A white cap hides the hub and its screw on each of two drive wheels of an indoor robot, goes on without tools and can be taken off for service, which makes 100 a year. Measured from the wheel's middle plane, the hub's rim ends at 20 mm, between radii of 69 and 74 mm, with the tyre beyond it; inside the rim runs a groove from 10 to 13 mm, 1.2 mm deep, and the hub's screw head reaches 18 mm. The cap must stay within the robot's side, at 26 mm, and hold on over sills.

The cap is a disc of 75 mm radius, so it covers the joint between hub and tyre by 1 mm. It stands 25 mm from the wheel's middle at its slight dome, 1 mm inside the robot's side. Its inside is raised 2.2 mm off the rim and clears the screw head by 4 mm.

Six fingers snap into the groove. Each is 1.2 mm thick and spans 10° of arc, and its barb catches 0.65 mm behind the rim's bore. Over a free length of about 10 mm that bends it by 1.5 × 1.2 × 0.65/10² = 1.2%, which PA12 stands. The barbs have 45° ramps, so the cap comes off again with a blade in one of three slots behind its edge.

At a hundred a year it is printed from nylon powder and painted white. It stands on edge in the printer, so that the fingers bend along the layers and don't split between them.

The model, in OpenSCAD:

```openscad
// Wheel cap. A plain white disc.

$fn = 360;

WHEEL_R = 80;
WHEEL_W = 40;
TYRE_T = 6;
CAP_R = 75;
CAP_T = 4;
CAP_DOME = 1;
HUB_R = WHEEL_R - TYRE_T;
HUB_RIM = 5;
SNAP_Z = 10;
SNAP_W = 3;
CAP_FINGERS = 6;
FINGER_ARC = 10;
// for a blade, behind the cap's rim
PRY_SLOTS = 3;
PRY_W = 8;
PRY_H = 1.5;

HUB_INSIDE = HUB_R - HUB_RIM;

seat = WHEEL_W / 2;
finger = HUB_INSIDE - 0.15;
barb = SNAP_Z + SNAP_W + 0.1;

EDGE_R = 2.5;  // rounding of the cap's outer edge
STEPS = 24;    // segments in each arc of the section
eps = 0.01;

// The dome is a sphere through the cap's top and its outer edge
top = seat + CAP_T + CAP_DOME;
dome_r = (CAP_R * CAP_R + CAP_DOME * CAP_DOME) / (2 * CAP_DOME);
dome_z = top - dome_r;

// The rounding touches the dome at this angle from the axis
edge_x = CAP_R - EDGE_R;
edge_a = asin(edge_x / (dome_r - EDGE_R));
edge_z = dome_z + (dome_r - EDGE_R) * cos(edge_a);

module disc() {
    rotate_extrude()
        polygon(concat(
            [[0, seat + 2.2], [HUB_INSIDE + 1, seat + 2.2], [HUB_INSIDE + 1, seat], [CAP_R, seat]],
            [for (i = [0 : STEPS])
                let (a = (90 - edge_a) * i / STEPS)
                [edge_x + EDGE_R * cos(a), edge_z + EDGE_R * sin(a)]],
            [for (i = [STEPS - 1 : -1 : 0])
                let (a = edge_a * i / STEPS)
                [dome_r * sin(a), dome_z + dome_r * cos(a)]]
        ));
}

module snap_finger() {
    rotate([0, 0, -FINGER_ARC / 2])
        rotate_extrude(angle = FINGER_ARC)
            polygon([
                [finger - 1.2, seat + 2.5],
                [finger - 1.2, SNAP_Z + 0.3],
                [finger - 0.3, SNAP_Z + 0.3],
                [finger + 0.8, barb - 1.2],
                [finger + 0.8, barb - 0.8],
                [finger, barb],
                [finger, seat + 2.5]
            ]);
}

module pry_slot() {
    translate([HUB_INSIDE, -PRY_W / 2, seat - eps])
        cube([2 * (CAP_R - HUB_INSIDE), PRY_W, PRY_H + eps]);
}

difference() {
    union() {
        disc();
        // they snap into the groove of the hub's rim, and a ramp of 45 degrees lets them be prised out
        for (k = [0 : CAP_FINGERS - 1])
            rotate([0, 0, 360 * k / CAP_FINGERS])
                snap_finger();
    }
    for (k = [0 : PRY_SLOTS - 1])
        rotate([0, 0, 180 / CAP_FINGERS + 360 * k / PRY_SLOTS])
            pry_slot();
}
```
